Under each drone arm hangs a housing for the motor's controller and its leads. Both plugs must be reachable with the housing shut.

Origin: the arm's axis at the middle of three carrying bands, x outward. The bands sit at x = −148, 0 and 148. Their flat feet are 12 mm below the axis, with M3 inserts at y = ±11. A 1.6 mm lid goes between feet and housing, and M3 × 10 screws come from below.

The controller is 60 × 34 × 10 mm, with seven fins underneath, 42 mm long, 5 mm high and 4 mm apart. Its M3 screws lie at (26, 12.5) and (−26, −12.5) from its centre. The fins need rotor air; the rotor's disc starts at x = 57.

Panel sockets, 8.2 mm high: supply, 15.6 mm wide, facing the hub, with screws at ±11.5 mm; phases, 20.4 mm wide, facing outward, with screws at ±13.9 mm. The hub and its leg brackets end at x = −193, and the motor's sleeve starts at 184. Expect dust, dew and vibration. Quantity: 144 a year.

At 144 a year a mould this long doesn't pay, so the tray is printed in PA12, standing on end, with 1.6 mm walls. It is 362 mm long and ends 3 mm short of the sleeve.

The controller sits at x = 110, which puts its fins at 89 to 131, under the rotor's disc. They pass through a 44 × 27 mm opening and stand 3.4 mm below the floor. But a rotor's stream narrows as it falls. This rotor is 610 mm across and turns 95 mm above the fins, where by momentum theory its stream reaches only about 268 mm from the rotor's axis, to x = 94. So 37 of the fins' 42 mm lie in it; with the controller at x = 85, 30 of them would lie outside. It can't go much further out, as only 2.8 mm are left between it and the outer posts. The real stream may be narrower still, so the controller's temperature must be measured in the hover. The tray is 35 mm wide at the hub end. Inside that is 31.8 mm, too little for the controller, so it widens to 52 mm between x = 14 and 53.

The supply socket faces the hub in a step at x = −100. Inboard of it the tray is only 4.4 mm deep, so fingers can reach the plug. The phase socket sits in the outer end wall.

Six 10.4 mm posts take the screws. Each head seats 4.4 mm below the rim, so it clamps solid plastic and doesn't pull on the floor. Two 3 mm holes near the ends let water out, but the one at the hub end lies in the shallow part, 13 mm above the deep floor. Water that runs toward the supply socket would stay there, so a third 3 mm hole goes through the deep floor at x = −94.

CAD program (CadQuery, mm):

```python
"""Tray. Houses the motor controller and its leads; both plugs go in from outside, with the tray shut."""

import cadquery as cq

M3_CLEAR = 3.4
BAND_PITCH = 148
BAND_XS = (-BAND_PITCH, 0, BAND_PITCH)
BAND_FOOT = 12
BAND_SCREW_Y = 11
TRAY_L, TRAY_NARROW, TRAY_WIDE, TRAY_TAPER = 362, 35, 52, (14, 53)
TRAY_DEEP, TRAY_WALL, TRAY_ROUND = 31, 1.6, 6
TRAY_RIM = -BAND_FOOT - TRAY_WALL
POST_D, POST_BORE, POST_SEAT, DRAIN_D = 10.4, 6.4, -18, 3
STEP_X = -100  # inboard of this the tray ends at POST_SEAT, so that fingers reach the supply plug
XT60_W = 15.6
MR60_W = 20.4
PAIR_H = 8.2
PAIR_Z = -24.3
PAIR_PLAY = 0.6
EAR_Y = 3.7
ESC_X = 110
ESC_SCREWS = [(26, 12.5), (-26, -12.5)]
FIN_L = 42
FIN_PITCH = 4
FINS = 7
ESC_Z = -TRAY_DEEP + TRAY_WALL
POSTS = [(x, s * BAND_SCREW_Y) for x in BAND_XS for s in (1, -1)]
TRAY_ROWS = [(-TRAY_L / 2, TRAY_NARROW), (TRAY_TAPER[0], TRAY_NARROW), (TRAY_TAPER[1], TRAY_WIDE), (TRAY_L / 2, TRAY_WIDE)]
SUPPLY_WALL, PHASE_WALL = STEP_X, TRAY_L / 2
TRAY_SOCKETS = ((SUPPLY_WALL, XT60_W), (PHASE_WALL, MR60_W))


def ears(width):
    """A panel socket's two screws, with their heads on the wall."""
    return [(s * (width / 2 + EAR_Y), 0) for s in (1, -1)]


def tray_body(wall):
    """The tray's outside, or with a wall the room in it."""
    height = TRAY_DEEP + TRAY_RIM - wall
    sections = []
    for x, width in TRAY_ROWS:
        section = (
            cq.Sketch()
            .push([(0, TRAY_RIM - height / 2)])
            .rect(width - 2 * wall, height)
            .reset()
            .vertices("<Y")
            .fillet(TRAY_ROUND - wall)
            .reset()
        )
        offset = max(min(x, TRAY_L / 2 - wall), wall - TRAY_L / 2)
        sections.append(section.moved(cq.Location((0, 0, offset))))
    step = (
        cq.Workplane("XY")
        .box(TRAY_L, TRAY_WIDE, TRAY_DEEP, centered=(False, True, False))
        .translate((STEP_X + wall - TRAY_L, 0, POST_SEAT + wall - TRAY_DEEP))
    )
    return cq.Workplane("YZ").placeSketch(*sections).loft(ruled=True).cut(step)


posts = (
    cq.Workplane("XY", origin=(0, 0, TRAY_RIM))
    .pushPoints(POSTS)
    .circle(POST_D / 2)
    .extrude(-TRAY_DEEP)
    .intersect(tray_body(TRAY_WALL / 2))
)

tray = tray_body(0).cut(tray_body(TRAY_WALL)).union(posts)
for wall, width in TRAY_SOCKETS:
    tray = tray.cut(
        cq.Workplane("YZ", origin=(wall, 0, PAIR_Z))
        .rect(width + PAIR_PLAY, PAIR_H + PAIR_PLAY)
        .pushPoints(ears(width))
        .circle(M3_CLEAR / 2)
        .extrude(TRAY_WALL, both=True)
    )

# lets the controller's fins through the floor
tray = tray.cut(
    cq.Workplane("XY", origin=(ESC_X, 0, ESC_Z))
    .rect(FIN_L + 2, FINS * FIN_PITCH - 1)
    .extrude(-TRAY_WALL)
)

tray = (
    tray.copyWorkplane(cq.Workplane("XY", origin=(0, 0, POST_SEAT)))
    .pushPoints(POSTS)
    .hole(POST_BORE)
    .copyWorkplane(cq.Workplane("XY"))
    .pushPoints(POSTS + [(ESC_X + x, y) for x, y in ESC_SCREWS])
    .hole(M3_CLEAR)
    .pushPoints([(s * (TRAY_L / 2 - 2 * DRAIN_D), 0) for s in (1, -1)])
    .hole(DRAIN_D)
    .pushPoints([(STEP_X + 2 * DRAIN_D, 0)])  # drains the deep part at the supply socket
    .hole(DRAIN_D)
)

result = tray
```
